Please design a seal for the robot's battery compartment. It is used twice, under the battery holder's flange, on the robot's 4 mm steel rear plate, and again between that flange and the outer cover, so 800 a year.

The flange is plastic, 74 × 80 mm and 3 mm thick. The opening is 68 mm across the short way and 58 mm the long way, which leaves narrow sides. Measured from the middle, with y along the 80 mm side, two M4 screws pass at (0, ±35) and clamp the stack. Two M3 screws at (−22, −35) and (22, 35) hold the holder alone.

The cover is only 2 mm steel, with no screws along its sides. It must seal there as well, to IP54, against oil mist. The cover comes off whenever the cells are changed.

The hard place is the long side: a strip 3 mm wide, with the only clamping screws at the ends. Solid rubber would push back hard enough to bow a 2 mm cover there. Closed-cell nitrile sponge needs little force, keeps water out by its closed cells and stands up to oil.

It is 2 mm thick and is to be squeezed to 1.2 mm, or 40%. That leaves travel to follow a cover or plastic flange that isn't quite flat.

The outline follows the flange, 74 by 80 mm, and the window is the full 68 by 58 mm. All four screw holes are 6 mm, to take spacers. Both places get the same pattern, so one steel-rule die cuts all the gaskets and a fitter can't mix them up.

Steel spacers 6 mm across stop the screws at 1.2 mm. Without them, at only 1 N·m each M4 would pull about 1250 N, and the two would put 1.4 MPa on 1845 mm² of sponge that needs about 0.1 MPa, so it would be crushed and lose its travel. The spacers are 5.4 mm long on the M4 screws, from plate to cover through the flange, and 1.2 mm long on the M3 screws, under the flange. They are asked of the holder's designer, with the flange's two M4 holes opened to 6.2 mm.

The part in OpenSCAD (millimetres):

```openscad
/* Battery gasket. */

$fn = 96;

GASKET = 2;
BATTERY_CUT = [68, 58];
BATTERY_BOLTS = [for (side = [-1, 1]) [0, side * 35]];
BATTERY_FLANGE = [74, 80];
HOLDER_SCREWS = [[-22, -35], [22, 35]];  // the holder stays on the plate when the cover is off
SPACER_D = 6;  // steel spacers on the screws stop the squeeze at 1.2

module oblong(size, r) {
    offset(r = r)
        square([size[0] - 2 * r, size[1] - 2 * r], center = true);
}

linear_extrude(height = GASKET)
    difference() {
        oblong(BATTERY_FLANGE, 5);
        oblong(BATTERY_CUT, 2);
        for (p = concat(BATTERY_BOLTS, HOLDER_SCREWS))
            translate(p)
                circle(d = SPACER_D);
    }
```
